The left wall of a nitrogen-purged cabinet, 400 a year, carries up to half of five 981 N shelf loads on two uprights, and three doors on its front edge; it must stay light and is wiped with isopropanol. From its outer face, bottom edge and front plane, it is 1,730 mm high and 650 mm deep, meets the floor's top at 86 mm and the header's underside at 1,650 mm, whose front panels end 46.4 mm in, and holds a back panel that starts 3.6 mm in. Cross rails 20 mm deep meet it 50 mm in, door gaskets need it flat from 26.5 to 40.5 mm in, and M5 hinge screws, backed by 3 mm doublers that are welded between wall and return, enter 9 mm in, 122 and 172 mm above and below 318, 868 and 1,418 mm; an M8 strap socket sits at 12 and 1,182 mm, an M5 fascia screw at 25 and 1,702 mm.

Wall, door jamb and rear lap are one sheet of stainless 304, laser-cut and folded, so no seam lies between the hinges and the wall. It needs no paint that a solvent could attack. The shelves press with 2,453 / (650 x 1.2) = 3.1 MPa. Alone, a 650 mm wide sheet would buckle at about 723,000 x (1.2 / 650)^2 = 2.5 MPa. But the uprights, 80 mm wide and welded on 130 and 565 mm from the front, leave at most 355 mm free, which holds to 723,000 x (1.2 / 355)^2 = 8.3 MPa, so 1.2 mm is enough with the uprights' help; 2 mm would add about 8 kg.

The 50 mm jamb takes the hinge screws and the gasket side by side, and stays flat for 5.9 mm beyond the gasket. Its edge returns 20 mm inward, as deep as the cross rails that are welded to it. Beside floor and header this return is cut away, so that their front panels can butt against the jamb in one plane. At the rear, a 23 mm lap covers the back panel's edge by 19.4 mm for the weld. Thirteen 5.5 mm holes take the hinge and fascia screws, and one of 8.2 mm the strap socket.

CAD program (OpenSCAD, mm):

```openscad
// Left side. x = 0 is its outer face and y = 0 its front plane;
// z = 0 is the ground, 101 mm below its bottom edge.

$fn = 96;

WALL = 1.2;
WIDTH = 1200;
DEPTH = 650;
TOP = 1831;
BOTTOM = 101;
JAMB = 50;
RETURN = 20;
BACK_LAP = 23;
CORNER_R = 3.6;
FLOOR = 187;
OPENING = 464;
TIER = 550;
FASCIA_H = 56;
TIERS = [for (k = [0:2]) FLOOR + OPENING / 2 + k * TIER];
HEAD = TIERS[2] + OPENING / 2;
ESD_X = 588;  // wrist-strap sockets on the jambs
ESD_Z = 1283;
DOOR_X = 575.5;
HINGE_X = -15.5;
HINGE_YS = [-147, 147];
BRACKET_SCREW = 25;
FASCIA_Z = TOP - FASCIA_H / 2;
FASCIA_POSTS = [-575, 0, 575];
eps = 0.1;

// A bent strip: jamb with its return, side wall and back lap.
module folded() {
    difference() {
        offset(r = CORNER_R) offset(delta = -CORNER_R) square([JAMB, DEPTH]);
        offset(r = CORNER_R - WALL) offset(delta = -CORNER_R) square([JAMB, DEPTH]);
        translate([BACK_LAP, RETURN]) square([JAMB, DEPTH]);
    }
}

// Holes through the jamb, at [x, z] places.
module holes(d, places, depth = 12) {
    for (p = places)
        translate([p[0], 0, p[1]])
            rotate([90, 0, 0])
                cylinder(d = d, h = depth, center = true);
}

module side() {
    screws = [for (z = TIERS, y = HINGE_YS, k = [-1, 1])
        [WIDTH / 2 - (DOOR_X - HINGE_X), z + y + k * BRACKET_SCREW]];

    difference() {
        translate([0, 0, BOTTOM])
            linear_extrude(height = TOP - BOTTOM) folded();

        // the return ends at floor and header
        translate([JAMB - CORNER_R, -eps, BOTTOM - eps])
            cube([2 * CORNER_R, RETURN + 2 * eps, FLOOR - BOTTOM + eps]);
        translate([JAMB - CORNER_R, -eps, HEAD])
            cube([2 * CORNER_R, RETURN + 2 * eps, TOP - HEAD + eps]);

        holes(5.5, concat(screws, [[WIDTH / 2 - FASCIA_POSTS[2], FASCIA_Z]]));
        holes(8.2, [[WIDTH / 2 - ESD_X, ESD_Z]]);
    }
}

side();
```
